Design the arm that joins one motor to a quadcopter's body. Datum: x outward from the craft's centre, z = 0 at the underside of the top plate.

- Top plate, 1.6 thick: 2.7 holes at (34, 0) and (63, ±15). Its edge is at x = 67.6; a tongue 6.6 wide reaches x = 71.2, with R1.4 at its root.
- Lower plate: upper face at z = -18, 2.7 holes at (63, ±10), edge at x = 69.6. Nothing else spaces the plates.
- Motor seat: centre at x = 240, z = 16.7, leaning 6.5° inward. M3 screws in pairs 16 and 25 apart on one line, crossed at right angles by a pair 19 apart; the shaft end is 8 across.
- A laminate rod, 5 diameter and 147 long, lies inside from x = 62 and fills the core of the beam.
- 26 N upward at the motor. Outdoor use.
- A speed controller is tied underneath, and leads must pass through.
- 80,000 a year.

At 80,000 a year one injection moulding in PA6-GF30 can combine root, beam and motor pad. It is moulded round the rod, which keeps the spine from being a thick lump that sinks.

The root is a triangle 6 deep under the top plate, with a foot down to the lower plate, so it spaces the plates and grips both. Five 3.5 mm holes take heat-set inserts. A notch receives the tongue with 0.3 play.

The spine is about 7.5 x 9.5, with 1.4 mm webs to the edge ribs. At the first pin mark, 138 mm from the motor, the stress is 26 x 138 x 5.3 / 454 = 42 MPa. The open truss also passes ties and leads.

The pad is 41 across and 4 thick, with four spokes carrying the screws and a central opening for the shaft. The motor holes lean against the line of draw, so they are drilled afterwards in a jig.

The part in CadQuery (millimetres):

```python
"""Arm."""

import math
import cadquery as cq

WHEELBASE = 480
BOARD = 1.6
PLATE_GAP = 18
DRAFT = 1
M3_CLEAR = 3.2
M25_INSERT_D = 3.5
DIHEDRAL = 6.5
ROOT_END, ROOT_DEPTH, ROOT_HALF = 68, 6, 18.4
ROOT_NOSE, ROOT_NOSE_HALF, ROOT_SHOULDER = 30, 2.8, 59.5
FOOT_START, FOOT_HALF = 59.5, 13.3
ARM_SCREW_R, ARM_NOSE_SCREW_R = 63, 34
TOP_SCREWS = ((ARM_NOSE_SCREW_R, 0), (ARM_SCREW_R, 15), (ARM_SCREW_R, -15))
FOOT_SCREWS = ((ARM_SCREW_R, 10), (ARM_SCREW_R, -10))
INSERT_HOLE_DEPTH = 5
SPINE_HALF, SPINE_TOP_HALF = 3.75, 3.5
BEAM_ROWS = (  # x, half width; spine and edge above the parting; edge and keel below it; half width of the keel
    (ROOT_END, ROOT_HALF, ROOT_DEPTH + BOARD, 7.2, 0.8, PLATE_GAP - ROOT_DEPTH, FOOT_HALF),
    (78, 16.8, 6.5, 6.0, 2.0, 7.4, 11.6),
    (89, 15.1, 5.6, 4.6, 3.2, 5.8, 8.2),
    (103, 13.5, 5.3, 2.9, 3.5, 4.7, 4.6),
    (120, 12.1, 5.3, 1.4, 2.9, 4.3, 3.5),
    (140, 11.4, 5.3, 1.0, 2.2, 4.2, 3.5),
    (160, 11.3, 5.3, 1.0, 1.6, 4.2, 3.5),
    (180, 11.3, 5.3, 1.2, 1.2, 4.2, 3.5),
    (197, 11.6, 5.3, 1.4, 1.0, 4.2, 3.5),
    (210, 12.3, 5.3, 1.8, 1.2, 4.2, 3.5),
    (220, 13.9, 5.3, 2.6, 1.4, 4.2, 3.5),
    (229, 16.7, 5.3, 3.7, 1.5, 4.2, 3.5),
)
EDGE_DRAFT = 2
TRUSS_EDGE = (((69.6, 16.3), (103, 11.8), (142, 9.7)), ((142, 9.7), (180, 9.7), (218, 11.7)))  # inner face of the edge rib
TRUSS_NODES = ((78, 12.8), (102, 10.6), (123, 10.6), (142, 10.2), (161, 10.2), (180, 10.2), (199, 10.7))  # two webs leave each at 45 degrees
TRUSS_POSTS = (78, 90, 102, 113)
TRUSS_END = 210.5
WEB, WINDOW_R, WINDOW_DRAFT = 1.4, 0.6, 0.75
PAD_D, PAD_ABOVE, PAD_BELOW = 41, 3.1, 0.9
PAD_DRAFT = DIHEDRAL + DRAFT  # the leaning pad leaves the tool upright
PAD_WINDOW_D, SPOKE, SHAFT_RELIEF, HUB_WALL = 33.6, 6.2, 11, 1.2
PAD_WINDOW_BLEND = 0.4
RAMP_START, RAMP_END = 24, 17.5  # from the motor axis
MOTOR_PATTERN = ((19, 45), (16, 135), (25, 135))  # spacing and direction: the 16 x 19 and 19 x 25 M3 motor patterns
ROD_D, ROD_START, ROD_L = 5, 62, 147
ROD_PINS, ROD_PIN_D = (102, 180), 2
ROD_SADDLE_D = 3  # the pins under the rod
ROD_NESTS, ROD_NEST = ((63.6, 0), (208, 1)), (6, 3)  # cradle and stop at each end of the rod: x and depth under its axis; size
CORING_DEPTH, ROOT_CORING, ROOT_CORING_AT = 10.5, (5.2, 7.4), (64.2, 8.2)  # pockets that keep the root's walls even
FOOT_CORINGS = ((63.7, (4, 12.5)), (71, (16, 3.6)))  # x and size
NECK_CORING, NECK_ROOF, NECK_DEPTH = ((210, 1.6), (220.5, 10.5)), 12.2, 8  # pocket under the ramp
TOP_END = 67.6
TONGUE_W, TONGUE_L, TONGUE_PLAY = 6.6, 3.6, 0.3
NOTCH_END_R, NOTCH_MOUTH_R = 1.5, 1  # the arm's notch follows the tongue, also round the radius at its root
ROOT_WINDOW = ((37.2, 3.8), (60, 15.5))  # corners on one side of the arm
ROOT_WINDOW_R, ROOT_LEDGE = 2.8, 0.8
SIDES = (1, -1)


def slope(degrees):
    return math.tan(math.radians(degrees))


def both_sides(points):
    """A closed outline from its half on the +y side."""
    return [*points, *[(x, -y) for x, y in reversed(points)], points[0]]


def parting_z(x):
    """Height of the arm's parting line: level under the root, then rising with the arm."""
    return -ROOT_DEPTH + max(x - ROOT_END, 0) * slope(DIHEDRAL)


def along_arm(x):
    """The arm's sloping middle plane, with its origin at x."""
    c, s = math.cos(math.radians(DIHEDRAL)), math.sin(math.radians(DIHEDRAL))
    return cq.Plane((x, 0, -ROOT_DEPTH + (x - ROOT_END) * slope(DIHEDRAL)), (c, 0, s), (-s, 0, c))


PAD_PLANE = along_arm(WHEELBASE / 2 + PAD_ABOVE * math.sin(math.radians(DIHEDRAL)))
MOTOR_FACE = cq.Plane(PAD_PLANE.toWorldCoords((0, 0, PAD_ABOVE)), PAD_PLANE.xDir, PAD_PLANE.zDir)
MOTOR_HOLES = [
    (s * spacing / 2 * math.cos(math.radians(angle)), s * spacing / 2 * math.sin(math.radians(angle)))
    for spacing, angle in MOTOR_PATTERN
    for s in SIDES
]


def rounded_rectangle(width, height, radius):
    return cq.Sketch().rect(width, height).vertices().fillet(radius).reset()


def drafted(outline, height, draft):
    """A solid that starts at a level outline and narrows over its height."""
    end = outline.offset2D(-abs(height) * slope(draft))[0].translate(cq.Vector(0, 0, height))
    return cq.Solid.makeLoft([outline, end], True)


def beam_section(x, half, spine, edge_up, edge_down, keel, keel_half):
    z, lean = parting_z(x), slope(EDGE_DRAFT)
    side = [(keel_half, z - keel), (half - edge_down * lean, z - edge_down), (half, z), (half - edge_up * lean, z + edge_up), (SPINE_TOP_HALF, z + spine)]
    return cq.Wire.makePolygon([(x, y, h) for y, h in side] + [(x, -y, h) for y, h in reversed(side)], close=True)


def arm_skin():
    """Root, beam and motor pad before any opening is cut."""
    # Root under the top plate, cut square where the beam takes over
    root = (
        cq.Sketch()
        .polygon(both_sides([(ROOT_NOSE, ROOT_NOSE_HALF), (ROOT_SHOULDER, ROOT_HALF), (ROOT_END + 1, ROOT_HALF)]))
        .vertices("not >X")
        .fillet(3)
        .reset()
    )
    skin = (
        cq.Workplane("XY", origin=(0, 0, -ROOT_DEPTH))
        .placeSketch(root)
        .extrude(ROOT_DEPTH, taper=EDGE_DRAFT)
        .cut(cq.Workplane("YZ", origin=(ROOT_END, 0, 0)).rect(3 * ROOT_HALF, 3 * ROOT_HALF).extrude(10))
    )
    # Beam
    skin = skin.union(cq.Solid.makeLoft([beam_section(*row) for row in BEAM_ROWS]))
    # Motor pad
    across_pad = cq.Plane(PAD_PLANE.origin, PAD_PLANE.xDir, (0, -1, 0))
    low, high = (PAD_D / 2 - h * slope(PAD_DRAFT) for h in (PAD_BELOW, PAD_ABOVE))
    rim = (
        cq.Sketch()
        .polygon([(0, -PAD_BELOW), (low, -PAD_BELOW), (PAD_D / 2, 0), (high, PAD_ABOVE), (0, PAD_ABOVE), (0, -PAD_BELOW)])
        .vertices(">(1,1,0)")
        .fillet(1)
        .reset()
    )
    skin = skin.union(cq.Workplane(across_pad).placeSketch(rim).revolve(360, (0, 0, 0), (0, 1, 0)))
    # The spine ramps down to the pad on both faces
    for face, ramp in ((PAD_ABOVE, 4), (-PAD_BELOW, -6)):
        corners = [(-RAMP_END, face), (PAD_D, face), (PAD_D, face + ramp), (2 * -RAMP_START + RAMP_END, face + ramp)]
        skin = skin.cut(cq.Workplane(across_pad).polyline(corners).close().extrude(PAD_D, both=True))
    # Foot on the lower plate
    foot = [
        cq.Wire.makePolygon([(x, y, z) for x, y in both_sides([(start, half), (ROOT_END, half)])])
        for z, start, half in ((-ROOT_DEPTH, FOOT_START - 0.3, ROOT_HALF), (-PLATE_GAP, FOOT_START, FOOT_HALF))
    ]
    return skin.union(cq.Solid.makeLoft(foot, True))


def truss_windows():
    """The openings between spine, webs and edge ribs, each widening downward."""
    near, far = TRUSS_EDGE
    truss = (
        cq.Sketch()
        .segment((near[0][0], SPINE_HALF), (TRUSS_END, SPINE_HALF))
        .segment(far[-1])
        .arc(*far[::-1])
        .arc(*near[::-1])
        .close()
        .assemble()
        .push(TRUSS_NODES)
        .rect(30, WEB, 45, mode="s")
        .rect(30, WEB, -45, mode="s")
        .push([(x, 0) for x in TRUSS_POSTS])
        .rect(WEB, 2 * ROOT_HALF, mode="s")
        .reset()
        .clean()
    )
    windows = []
    for opening in truss:
        if opening.Area() > 8:
            x = opening.BoundingBox().xmin
            keel = [row[5] for row in BEAM_ROWS if row[0] <= x][-1] + 1
            depth = keel + ROOT_DEPTH + 2 * BOARD
            low = opening.fillet2D(WINDOW_R, opening.Vertices()).outerWire().translate(cq.Vector(0, 0, parting_z(x) - keel))
            window = drafted(low, depth, WINDOW_DRAFT)
            windows += [window, window.mirror("XZ")]
    return cq.Compound.makeCompound(windows)


def pad_windows():
    sectors = (
        cq.Sketch()
        .circle(PAD_WINDOW_D / 2)
        .rect(PAD_D, SPOKE, mode="s")
        .rect(SPOKE, PAD_D, mode="s")
        .circle(SHAFT_RELIEF / 2 + HUB_WALL, mode="s")
        .vertices()
        .fillet(1)
        .reset()
        .circle(SHAFT_RELIEF / 2)
    )
    windows = [drafted(sector.outerWire(), -(PAD_ABOVE + PAD_BELOW + 1), PAD_DRAFT) for sector in sectors]
    # The spokes stand at 45 degrees to the arm
    place = cq.Location(MOTOR_FACE) * cq.Location((0, 0, 0.5), (0, 0, 1), 45)
    return cq.Compound.makeCompound(windows).moved(place)


def root_corings():
    """Two pockets under the top plate, either side of the rod."""
    x, y = ROOT_CORING_AT
    return (
        cq.Workplane("XY")
        .pushPoints([(x, s * y) for s in SIDES])
        .placeSketch(rounded_rectangle(*ROOT_CORING, 1))
        .extrude(-CORING_DEPTH, taper=DRAFT)
    )


def neck_coring():
    mouth = cq.Sketch().polygon(both_sides(NECK_CORING)).vertices().fillet(1).reset()
    return cq.Workplane("XY", origin=(0, 0, NECK_ROOF - NECK_DEPTH)).placeSketch(mouth).extrude(NECK_DEPTH, taper=DRAFT)


def rod_holders():
    """The steel that carries the rod in the mould: a nest under each end, which also stops it lengthwise, and a saddle under each pin."""
    nests = [
        cq.Workplane("XY", origin=(x, 0, along_arm(x).origin.z - drop))
        .placeSketch(rounded_rectangle(*ROD_NEST, WINDOW_R))
        .extrude(ROOT_DEPTH - PLATE_GAP, taper=-DRAFT)
        for x, drop in ROD_NESTS
    ]
    saddles = [cq.Workplane("XY", origin=(x, 0, parting_z(x))).circle(ROD_SADDLE_D / 2).extrude(-ROOT_DEPTH) for x in ROD_PINS]
    return nests + saddles


def arm_body():
    """The arm before the truss windows, the neck's pocket and the motor holes are cut."""
    arm = arm_skin().cut(pad_windows()).cut(root_corings())
    motor_face = arm.faces("%PLANE").filter(lambda f: abs(MOTOR_FACE.toLocalCoords(f.Center()).z) < 1e-3)
    rims = [edge for face in motor_face.vals() for window in face.innerWires() for edge in window.Edges()]
    arm = arm.newObject(rims).fillet(PAD_WINDOW_BLEND)
    # Window in the root, with a ledge inside its rounded outline
    arm = arm.cut(
        cq.Workplane("XY")
        .polyline(both_sides(ROOT_WINDOW))
        .close()
        .offset2D(-ROOT_WINDOW_R)
        .offset2D(ROOT_WINDOW_R - ROOT_LEDGE)
        .extrude(-ROOT_DEPTH, taper=DRAFT)
    )
    # Notch for the top plate's tongue
    side, end = TONGUE_W / 2 + TONGUE_PLAY, TOP_END + TONGUE_L + TONGUE_PLAY
    notch = (
        cq.Sketch()
        .polygon(both_sides([(TOP_END, TONGUE_W), (ROOT_END, TONGUE_W), (ROOT_END, side), (end, side)]))
        .vertices(cq.selectors.BoxSelector((ROOT_END - 0.1, -side - 0.1, -1), (ROOT_END + 0.1, side + 0.1, 1)))
        .fillet(NOTCH_MOUTH_R)
        .reset()
        .vertices(">X")
        .fillet(NOTCH_END_R)
        .reset()
    )
    arm = arm.cut(cq.Workplane("XY").placeSketch(notch).extrude(2 * BOARD))
    # Pocket in the foot and under the spine
    pocket = cq.Sketch()
    for x, size in FOOT_CORINGS:
        pocket = pocket.push([(x, 0)]).rect(*size)
    pocket = pocket.reset().clean().vertices(">X or >Y or <Y").fillet(1).reset()
    arm = arm.cut(
        cq.Workplane("XY", origin=(0, 0, -PLATE_GAP)).placeSketch(pocket).extrude(PLATE_GAP - CORING_DEPTH, taper=DRAFT)
    )
    # Holes for the inserts
    arm = arm.cut(cq.Workplane("XY").pushPoints(TOP_SCREWS).circle(M25_INSERT_D / 2).extrude(-INSERT_HOLE_DEPTH))
    arm = arm.cut(
        cq.Workplane("XY", origin=(0, 0, -PLATE_GAP)).pushPoints(FOOT_SCREWS).circle(M25_INSERT_D / 2).extrude(INSERT_HOLE_DEPTH)
    )
    # Room of the rod, and marks of the steel that holds it in the tool
    rod_start = along_arm(ROD_START)
    arm = arm.cut(cq.Workplane(cq.Plane(rod_start.origin, (0, 1, 0), rod_start.xDir)).circle(ROD_D / 2).extrude(ROD_L))
    for x in ROD_PINS:
        arm = arm.cut(cq.Workplane("XY", origin=(x, 0, parting_z(x))).circle(ROD_PIN_D / 2).extrude(ROOT_DEPTH))
    for holder in rod_holders():
        arm = arm.cut(holder)
    return arm


def arm_moulding():
    return arm_body().cut(truss_windows()).cut(neck_coring())


motor_holes = cq.Workplane(MOTOR_FACE).pushPoints(MOTOR_HOLES).circle(M3_CLEAR / 2).extrude(-(PAD_ABOVE + 2 * PAD_BELOW))

result = arm_moulding().cut(motor_holes)
```
